A finger button drives this rod, which wipes a bee larva off a springy strip in a hand tool washed in water and alcohol. With the grip's front face as datum and the rod at rest, the strip is 2.6 mm wide and 25 mm long, its underside 0.7 mm above the axis at the face and leaning 2.5° toward it; wiping runs from 19 to 25 mm forward, and the cap's bore is 3.9 mm. Behind the face are a 2.15 mm guide 14 mm long, a keyway 0.9 mm wide, reaching 1.6 mm below the axis and 10.4 mm long, a 2.8 mm spring bore and, from 69 mm, the button's socket, 2 mm across and 6 mm deep, with a flat 0.65 mm above the axis and barbs 1.5 mm apart at its mouth. The spring pulls with 0.7 N, removing the button with about 30 N; 300,000 a year.

One PP moulding does the wiping, guiding and pulling. It lies in the mould's parting plane with the wiping face clear of the parting line, and is gated at the tail.

The blade is a 3 mm half-round, 19 mm long. Its face is hollow and rises 0.3 mm to a lip at the nose, 0.4 mm above the axis. The leaning strip would pass below that height, so it is lifted 0.5 to 0.8 mm and stays in touch. The nose is 0.7 mm thick, to avoid a feather edge. The blade's shoulder meets the grip as the rear stop.

The shank is 2 mm across, with a flat 0.6 mm above the axis to clear the strip's root, and a key 0.8 mm wide against turning. A groove takes the button's barbs. Its section is 1.7 mm², so a 30 N pull gives 18 MPa. The tail thins to 1.9 mm, ends in a cone that spreads the barbs, and stops 0.2 mm short of the socket's floor.

The model, in CadQuery:

```python
"""Push rod. Origin: on the axis at the blade's shoulder, which is the plunger's rear stop."""

from math import radians, tan
import cadquery as cq

STROKE = 6
GRIP_L = 44
FRONT_SPIGOT_L = 3.5
TONGUE_L = 25
TONGUE_LEAN = 2.5
LEAN = tan(radians(TONGUE_LEAN))
BLADE_W, BLADE_L = 3, TONGUE_L - STROKE  # it wipes to the tongue's tip
ROD_D, ROD_FLAT = 2, 0.6  # the flat lets the whole shank pass under the tongue's root
FACE_Z, LIP_Z, LIP_L = 0.1, 0.4, 2  # the blade's face is hollow, and rises to the wiping lip
NOSE_T, NOSE_R, BACK_TAPER_L, BACK_TAPER_R = 0.7, 1, 5, 15
KEY_W, KEY_H, KEY_L = 0.8, 1.5, 10  # rib that keeps the blade square to the tongue
TAIL_L, TAIL_D = 0.8, 1.3  # cone that spreads the button's fingers
HOUSING_L = 29.5
STEM_L = 14
SOCKET_L, SOCKET_PLAY = 6, 0.1  # a slip fit, its play taken off the rod's tail; its floor backs the rod
OVERTRAVEL = 0.2  # between the rod's tail and that floor, so that the barbs always drop in
SLIT_L = 3.5
BARB_H, BARB_RAMP, BARB_LAND, BARB_BACK = 0.25, 2, 0.3, 0.12  # their catch in the rod's groove
GRIP_FRONT = -FRONT_SPIGOT_L
BUTTON_X = GRIP_L + HOUSING_L + STROKE - STEM_L
GROOVE_AT = BUTTON_X - GRIP_FRONT
SHANK_L = GROOVE_AT + SOCKET_L - OVERTRAVEL


def barb_outline():
    """Half section of the button's barb and of the rod's groove: a long lead-in and a steep back."""
    crest = ROD_D / 2 - BARB_H
    return [(-BARB_LAND - 1.5 * BARB_RAMP, crest + 1.5 * BARB_H), (-BARB_LAND, crest), (0, crest), (1.5 * BARB_BACK, crest + 1.5 * BARB_H)]


r, shank, tail = BLADE_W / 2, ROD_D / 2, (ROD_D - SOCKET_PLAY) / 2
rod = (
    cq.Workplane("XY")
    .moveTo(-BLADE_L, 0)
    .lineTo(SHANK_L, 0)
    .lineTo(SHANK_L, TAIL_D / 2)
    .lineTo(SHANK_L - TAIL_L, tail)
    .lineTo(GROOVE_AT + SLIT_L, tail)
    .lineTo(GROOVE_AT, shank)
    .lineTo(0, shank)
    .lineTo(0, r)
    .lineTo(NOSE_R - BLADE_L, r)
    .tangentArcPoint((-NOSE_R, -NOSE_R))
    .close()
    .revolve(360, (0, 0, 0), (1, 0, 0))
)
groove = (
    cq.Workplane("XY", origin=(GROOVE_AT, 0, 0))
    .polyline(barb_outline())
    .close()
    .revolve(360, (0, 0, 0), (1, 0, 0))
)
rod = rod.cut(groove)

# Key
key = cq.Workplane("XY").box(KEY_L, KEY_W, KEY_H, centered=(False, True, False)).translate((0, 0, -KEY_H))
rod = rod.union(key)

# Lip, face and flat; the slope between them clears the leaning tongue at full stroke
face = (
    cq.Workplane("XZ")
    .polyline([
        (-BLADE_L, LIP_Z), (LIP_L - BLADE_L, FACE_Z), (STROKE - (ROD_FLAT - FACE_Z) / LEAN, FACE_Z),
        (STROKE, ROD_FLAT), (SHANK_L, ROD_FLAT), (SHANK_L, BLADE_W), (-BLADE_L, BLADE_W),
    ])
    .close()
    .extrude(BLADE_W, both=True)
)
rod = rod.cut(face)

# The blade's back sweeps up to a thin nose
heel, nose = (BACK_TAPER_L - BLADE_L, -r), (-BLADE_L, LIP_Z - NOSE_T)
back = (
    cq.Workplane("XZ")
    .moveTo(*heel)
    .radiusArc(nose, BACK_TAPER_R)
    .lineTo(-BLADE_L, -2 * r)
    .lineTo(heel[0], -2 * r)
    .close()
    .extrude(BLADE_W, both=True)
)
rod = rod.cut(back)

result = rod
```
